Four upright bars join the moving upper platen of a vertical injection press to a driven plate below the table, and one bar design must serve all four. With the lower plate's top face as zero, that plate reaches down to -90 mm and the platen spans 665 to 755 mm; both are bored 36.1 mm and have an M36 x 3 nut, 43 mm high, on their outer faces, while a greased bronze bush of 45 mm bore and its wiper, fixed between them, touch the bar anywhere from 293 to 606 mm as it slides 202 mm at 140 mm/s. The clamp pulls with 349 kN, shared equally, about 150 times an hour in an ordinary workshop, and 1,200 bars are needed a year.

Each bar is a tension rod and a guide at once. It carries 349 / 4 = 87 kN, and the weakest section is the M36 x 3 thread: 87,000 N / 865 mm² = 101 MPa. Tempered 42CrMo4 yields only at several times that, and the nuts' preload keeps part of each stroke's swing off the threads.

The bar is turned, ground between centres, hard-chromed and ground again to 44.94 mm over the chrome, so it runs in the 45 mm bush with 0.06 mm of play and a hard surface. For this grinding each end has a centre hole 8 mm deep, a 4 mm pilot with a 60 degree cone that opens to 8.5 mm.

Stepping down to 36 mm at both ends leaves shoulders about 4 mm wide. They stand 665 mm apart, and the nuts pull the plates against them, so all four bars set the same distance. With a sharp corner at the foot of a shoulder, a bar pulled 150 times an hour can crack from there. So each 36 mm end has a groove against its shoulder, 3 mm wide and 1 mm deep, with radii of 1 mm at its floor and a sloping outer side. The radius runs out into the shoulder at 36 mm, inside the plates' 36.1 mm bores, so the plates still seat flat; the 34 mm left there has 908 mm², still more than the thread. The threads start 85 mm beyond the shoulders, 5 mm inside the 90 mm plates, so the nuts can tighten fully. The lower end stands 6 mm out of its nut and the upper end 48 mm.

CAD program (build123d, mm):

```python
"""Tie bar."""

from build123d import *

PLAY = 0.06


def turn(*profile, frame=Location(), mode=Mode.ADD):
    """Revolves corners (diameter, z)."""
    with BuildSketch(mode=Mode.PRIVATE) as section:
        Polygon(*[(d / 2, z) for d, z in profile], align=None)
    revolve(frame * (Plane.XZ * section.sketch), Axis(frame), mode=mode)


def turned(*profile):
    with BuildPart() as piece:
        turn(*profile)
    return piece.part


PLATEN_T = 90
UPPER_Z = 1100
LOWER_Z = 345
LOWER_TOP = LOWER_Z + PLATEN_T
BAR_D = 45
BAR_THREAD = 36
BAR_SPAN = UPPER_Z - LOWER_TOP
BAR_TIPS = (-139, BAR_SPAN + 181)
RELIEF_W, RELIEF_D, RELIEF_R = 3, 34, 1  # groove at the foot of each shoulder: width, floor diameter, corner radius
d = BAR_D
span = BAR_SPAN
thread = BAR_THREAD
tips = BAR_TIPS

(low, high), d = tips, d - PLAY

# Each end has a centre hole for the grinding, then the thread's chamfer, then the relief against its shoulder
blank = turned((0, low + 8), (4, low + 6.8), (4, low + 3.9), (8.5, low), (thread - 5, low), (thread, low + 2.5), (thread, -RELIEF_W), (RELIEF_D, 1 - RELIEF_W), (RELIEF_D, 0),
               (d - 1, 0), (d, 1.5), (d, span - 1.5), (d - 1, span),
               (RELIEF_D, span), (RELIEF_D, span + RELIEF_W - 1), (thread, span + RELIEF_W), (thread, high - 2.5), (thread - 5, high), (8.5, high), (4, high - 3.9), (4, high - 6.8), (0, high - 8))

with BuildPart() as bar:
    add(blank)
    fillet(bar.edges().filter_by(GeomType.CIRCLE).filter_by(lambda edge: abs(edge.radius - RELIEF_D / 2) < 0.01), RELIEF_R)

result = bar.part
```
